We need 1,500 fixed pins a year, each carrying one idler gear on the outside of a crawler's aluminium hull.

Measure everything from the hull's outer face. The wall is 13 mm thick with an 8 mm through hole, and nothing may stand out on its inner side. The gear turns on a 608 bearing (8 × 22 × 7 mm) whose inner ring must start 2 mm out from the wall. A cover's pad lies 10.1 mm out and keeps the gear from wandering off.

The two neighbouring gears push the same way. At peak that makes 1,220 N across the pin, centred 6 mm out from the wall, in either direction. The pin itself doesn't turn. It sits in dry gas with some grease.

The pin is a cantilever, so its weakest section is at the wall's face: 1,220 × 6 = 7.3 N·m on 8 mm gives about 145 MPa. Plain 303 stainless takes that at peak, and it turns cleanly from bar.

One end is 8.03 mm and pressed 12 mm into the wall, which stops 1 mm short of the inner side. A collar 12 mm across and 2 mm thick sets the depth of the press and spaces the bearing. It is small enough to touch only the inner ring.

The bearing's seat is 8.006 mm, a light press, so that the inner ring has no play when the load reverses. It ends 9 mm out, 1.1 short of the pad. Both ends have 0.5 mm lead-ins. It is turned in two chuckings.

The model, in CadQuery:

```python
"""Idler pin."""

import cadquery as cq

LEAD_IN = 0.5
SMALL_JOURNAL = 0.006
B608 = (8, 22, 7)
WALL = 13
IDLER_AT = 2

press, seat = B608[0] + 0.03, B608[0] + SMALL_JOURNAL

result = (
    cq.Workplane("XY")
    .circle(12 / 2)
    .extrude(IDLER_AT)
    .faces(">Z")
    .workplane()
    .circle(seat / 2)
    .extrude(B608[2])
    .faces(">Z")
    .edges()
    .chamfer(LEAD_IN)
    .faces("<Z")
    .workplane()
    .circle(press / 2)
    .extrude(WALL - 1)
    .faces("<Z")
    .edges()
    .chamfer(LEAD_IN)
)
```
